Proximity sensors tell a fork lift's drive where its travel ends. Each needs a holder inside the fork's steel channel, one at either end of the travel. With two forks a robot, that makes 1,600 a year.

The sensor is a threaded barrel, M8x1 and 30 mm long, lying along the fork. It looks at a 20 mm steel cross pin that slides toward it and stops 1 mm short of its face. The pin's axis runs 19 mm above the channel's floor, and the sensor should point at its middle. The gap must be adjustable and then stay put; a lock nut 13 mm across flats is available.

Moving bars pass on both sides, with their inner faces 34.5 mm from the sensor's axis. The sensor weighs 9 g, so vibration and the odd pull on its lead are the only loads.

Adjustment comes from the sensor's own thread: screw it in until the gap is right, then lock it with the nut. The holder only has to offer an M8x1 thread 19 mm above the channel's floor. A flat plate standing on that floor does this without a bend.

It is 5 mm S235, the thickness that gives the fine thread five full turns. The width of 20 mm backs the whole lock nut, which measures 15 mm over its corners, and leaves 24.5 mm to the moving bars on each side. The plate ends 10 mm above the axis, with 4 mm corner radii.

The piece is laser-cut and tapped, and its square foot is welded to the channel over 20 mm. Screws would need a bent foot and could work loose. The plate is symmetrical, so the same part serves both ends of the travel.

The model, in build123d:

```python
"""Limit bracket. Holds a sensor in line with the cross pin.
The origin lies on the sensor's axis and y points up, so the channel's floor is at y = -19. BASE_Z and PIN_Z are heights above the ground."""

from build123d import *

BASE_T = 5
BASE_Z = 14
BASE_FLOOR = BASE_Z + BASE_T
PIN_Z = 38
CUT = Mode.SUBTRACT


def holes(d, points):
    with Locations(*points):
        Circle(d / 2, mode=CUT)


def outline(points, mode=Mode.ADD):
    """A polygon; a third figure rounds that corner."""
    turning = sum(p[0] * q[1] - q[0] * p[1] for p, q in zip(points, [*points[1:], points[0]]))
    with BuildSketch() as shape:
        Polygon(*[p[:2] for p in (points if turning > 0 else points[::-1])], align=None)
        for p in points:
            if len(p) > 2:
                fillet(shape.vertices().sort_by_distance((*p[:2], 0))[0], p[2])
    return shape.sketch if mode is None else add(shape.sketch, mode=mode)


with BuildPart() as bracket:
    with BuildSketch():
        outline([(-10, BASE_FLOOR - PIN_Z), (10, BASE_FLOOR - PIN_Z), (10, 10, 4), (-10, 10, 4)])
        holes(8, [(0, 0)])
    extrude(amount=BASE_T)

result = bracket.part
```
